- Joins a track sprocket to the output shaft of its gearmotor on a tracked mower.
- Datum: the shaft's shoulder, 30 mm in diameter, which the hub seats against.
- Shaft: 25 mm, ending 38.7 mm from the shoulder, with an M12 thread in its end for a bolt and a 35 mm washer.
- Key: 8 × 7 × 32 mm, standing 3 mm out of the shaft, its middle 19 mm from the shoulder.
- Sprocket: 12.7 mm steel plate with a 50.4 mm hole, its inner face 24 mm from the shoulder, joined for good.
- Torque: 160 N·m peak, both ways, with shocks.
- Mud and water outside; 1,000 a year.

The sprocket is joined for good, so the hub is made to be welded: S355, turned from bar. A 56 mm body, 24 mm long, sets the plate's distance from the shoulder. A 50 mm spigot centres the plate and stands 4 mm out of it, which gives the weld a corner to fill.

At peak, 160 N·m on a 12.5 mm radius puts 12.8 kN on the key. Its straight part, 24 mm long and 3 mm high in the hub, bears that at about 180 MPa, a little over half of the steel's yield. Above the keyway the spigot still has 9 mm of wall.

The hub is 40.7 mm long, 2 mm longer than the shaft, so the end washer clamps the hub and not the shaft.

Welding shrinks the bore. It is therefore turned small, then reamed to 25 mm after welding, and the keyway is broached last. Hub and sprocket are zinc plated together.

The model, in CadQuery:

```python
"""Sprocket hub."""

import cadquery as cq

SPROCKET_T = 12.7
SHAFT_D, KEY, KEYWAY = 25, (8, 7, 4), 3.3  # DIN 6885: width, height, depth in the shaft; depth in the hub
SPROCKET_HUB = (56, 24, 50)  # diameter, length up to the disc, spigot
SPIGOT_L = SPROCKET_T + 4


def turned(profile):
    """A round piece from its half section (radius, z)."""
    return cq.Workplane("XZ").polyline(profile).close().revolve(360, (0, 0), (0, 1))


def keyway(bore, width, depth, length):
    """A hub's keyway, toward +x."""
    return cq.Workplane("XY").box(bore / 2 + depth, width, length, centered=(False, True, False))


def bored(outside, bore):
    """A half section from its outside, first end to last, closed through a chamfered bore."""
    low, high = outside[0][1], outside[-1][1]
    return outside + [(bore / 2 + 0.5, high), (bore / 2, high - 0.5), (bore / 2, low + 0.5), (bore / 2 + 0.5, low)]


def sprocket_hub_outside():
    r, length, spigot = SPROCKET_HUB[0] / 2, SPROCKET_HUB[1], SPROCKET_HUB[2] / 2
    return [(r - 1, 0), (r, 1), (r, length), (spigot, length), (spigot, length + SPIGOT_L - 1), (spigot - 1, length + SPIGOT_L)]


outside = sprocket_hub_outside()
bore = SHAFT_D
key = KEY
depth = KEYWAY

blank = turned(bored(outside, bore))
hub = blank.cut(keyway(bore, key[0], depth, outside[-1][1]))

result = hub
```
